Guide a hard-chromed 100 mm rod where it leaves an electric cylinder. The bush sits in an aluminium head with a 108 mm bore, which can be made up to 160 mm deep behind the rod wiper. From the wiper end of that bore, a grease port opens 27 mm in, on the underside. Beyond the first 47 mm, the head round the bore is a spigot only 119.8 mm outside, which stands free in the barrel. At full stretch the leg's own weight presses the rod sideways with about 2.5 kN, and the rod slides at up to 0.7 m/s. The rod is ground to the wiper's size, so any running play has to come from the bush. Yearly need: 60.

Side load on a greased, chromed rod suits phosphor bronze, turned from tube. At 150 mm long the mean pressure is 2,500 / (100 × 150) = 0.17 MPa, and the length helps to keep the rod straight in the head.

The outside is 108.08 mm for a press fit. In the thick part of the head, pressing closes the bore by about 0.06 mm, so it is turned to 100.16 mm and ends there at 100.10 mm, which gives 0.1 mm of play on the rod. The spigot's 5.9 mm wall gives way more: there the bore closes by only about 0.04 mm, and the play is 0.12 mm.

A groove 6 mm wide, opened to 103 mm, runs round the bore 27 mm from the wiper end. A 5 mm hole joins it to the port, so grease goes all round the rod from one nipple.

CAD program (FreeCAD, mm):

```python
"""Rod bush. Its back lies on z = 0 and its wiper end on z = 150; its underside looks along -x."""

import FreeCAD as App
import Part
from FreeCAD import Vector

EDGE = 1  # chamfer on turned edges
ROD_D = 100
ROD_PLAY = 0.1
BUSH_D = 108
BUSH_L = 150
BUSH_PRESS, BUSH_CLOSES = 0.08, 0.06  # its bore is turned larger by what the press closes
BUSH_GREASE_AT, BUSH_GREASE_W, BUSH_GREASE_ROOT = 123, 6, 103  # grease hole and groove, from its back
BUSH_BORE = ROD_D + ROD_PLAY + BUSH_CLOSES

bush = Part.makeCylinder((BUSH_D + BUSH_PRESS) / 2, BUSH_L)
bush = bush.cut(Part.makeCylinder(BUSH_BORE / 2, BUSH_L))
end_edges = [e for e in bush.Edges if min(abs(e.CenterOfMass.z), abs(e.CenterOfMass.z - BUSH_L)) < 0.001]
bush = bush.makeChamfer(EDGE, end_edges)

groove = Part.makeCylinder(BUSH_GREASE_ROOT / 2, BUSH_GREASE_W, Vector(0, 0, BUSH_GREASE_AT - BUSH_GREASE_W / 2))
bush = bush.cut(groove)

grease_hole = Part.makeCylinder((BUSH_GREASE_W - 1) / 2, BUSH_D, Vector(-BUSH_D, 0, BUSH_GREASE_AT), Vector(1, 0, 0))
bush = bush.cut(grease_hole)

result = bush
Part.show(result)
```
